This housing joins a wheel's gear motor, its axle and a swinging rear axle beam. Distances z run outward along the wheel's axis from the motor's face.
- Motor: 57 mm across, with a 34.94 mm pilot 2 mm high and four M5 threads on a 46 mm circle, above, below and to both sides of the axis.
- Axle: its 26 mm head fills the space up to z = 30. Two 6202 bearings (15 × 35 × 11) follow, with an 18 mm spacer, 20 mm outside, between their inner rings; the outer one ends at z = 70.
- Beam: two parallel plates, 64 mm apart, clasp the housing. Each has two M6 clearance holes 22 mm below the axis, at z = 13 and 57.
- Wheel: its middle is at z = 118 and carries 190 N, or 570 N in knocks.
- Wet, dirty ground; 20 a year.

The motor must line up with the axle, so one bore serves both. It is 35 mm less a press fit of 0.02 mm, and runs 41.1 mm deep from the motor's face. It centres the pilot with 0.04 mm of play, clears the axle's head and ends as the inner bearing's seat. The price is that this bearing has to be pressed 30 mm down the bore.

The outer bearing sits in a second seat, 11.1 mm deep. The 0.1 mm of play behind each bearing lets the spacer set their distance. With centres 29 mm apart, a knock loads the outer one with 570 × 82.5 / 29 = 1.6 kN, which a 6202 bears.

I mill it from a 64 mm square of 6061-T6, 70 mm long, so the beam's plates lie on flat sides. The motor's screws pass through the full length from the wheel's end, with 2.75 mm of metal between hole and bearing seat. The M6 threads are 15 mm deep.

The model, in build123d:

```python
"""Rear carrier. Along z from the motor's face; its y is up."""

import math
from build123d import *

CARRIER_L = 70
B6202 = (15, 35, 11)
LEAD_IN, PRESS = 0.5, 0.02  # chamfer of bores and shaft ends; interference of the pressed bearing rings (N7)
SEAT_PLAY = 0.1


def circle(diameter, count, start=0):
    return [(diameter / 2 * math.cos(a), diameter / 2 * math.sin(a)) for a in (math.radians(start + 360 * k / count) for k in range(count))]


def level(points, z):
    return [(x, y, z) for x, y in points]


REAR_CARRIER_W = 64
REAR_HEAD_L = 30
GEARMOTOR_PCD = 46
CHEEK_SCREWS, CHEEK_SCREW_Z = (-22, 22), -22
UP = (0, 0, 1)
DOWN = (0, 0, -1)
RIGHT = (1, 0, 0)
LEFT = (-1, 0, 0)
LOW = (Align.CENTER, Align.CENTER, Align.MIN)
CLEAR = {3: 3.4, 4: 4.5, 5: 5.5, 6: 6.6}
HOLE_TABLE = []  # kind, diameter, mouth, way and depth of each hole, in the order drawn


def at(origin, z_dir=UP, x_dir=None):
    return Plane(origin=origin, z_dir=z_dir, x_dir=x_dir).location


def block(x, y, z, mode=Mode.ADD):
    """A box between two values on each axis."""
    with Locations((min(x), min(y), min(z))):
        Box(abs(x[1] - x[0]), abs(y[1] - y[0]), abs(z[1] - z[0]), align=(Align.MIN,) * 3, mode=mode)


def rod(d, length, starts=((0, 0, 0),), way=UP, mode=Mode.ADD):
    with Locations(*[at(p, way) for p in starts]):
        Cylinder(d / 2, length, align=LOW, mode=mode)


def hole(d, mouths, depth, way=DOWN, kind="plain"):
    HOLE_TABLE.extend((kind, d, tuple(p), way, depth) for p in mouths)
    rod(d, depth, mouths, way, Mode.SUBTRACT)


def cone(d, depth, mouths, way):
    with Locations(*[at(p, way) for p in mouths]):
        Cone(d / 2, d / 2 - depth, depth, align=LOW, mode=Mode.SUBTRACT)


def tapped(thread, mouths, depth, way=DOWN):
    hole(thread, mouths, depth, way, "tapped")


def seat(d, mouths, depth, way=DOWN):
    """A bored seat with its lead-in."""
    hole(d, mouths, depth, way, "seat")
    cone(d + 2 * LEAD_IN, LEAD_IN, mouths, way)


half = REAR_CARRIER_W / 2
with BuildPart() as carrier:
    block((-half, half), (-half, half), (0, CARRIER_L))
    seat(B6202[1] - PRESS, [(0, 0, 0)], REAR_HEAD_L + B6202[2] + SEAT_PLAY, UP)
    seat(B6202[1] - PRESS, [(0, 0, CARRIER_L)], B6202[2] + SEAT_PLAY)
    hole(25, [(0, 0, CARRIER_L)], CARRIER_L - REAR_HEAD_L)
    hole(CLEAR[5], level(circle(GEARMOTOR_PCD, 4), CARRIER_L), CARRIER_L)
    for face, way in ((half, LEFT), (-half, RIGHT)):
        tapped(6, [(face, CHEEK_SCREW_Z, CARRIER_L / 2 + z) for z in CHEEK_SCREWS], 15, way)

result = carrier.part
```
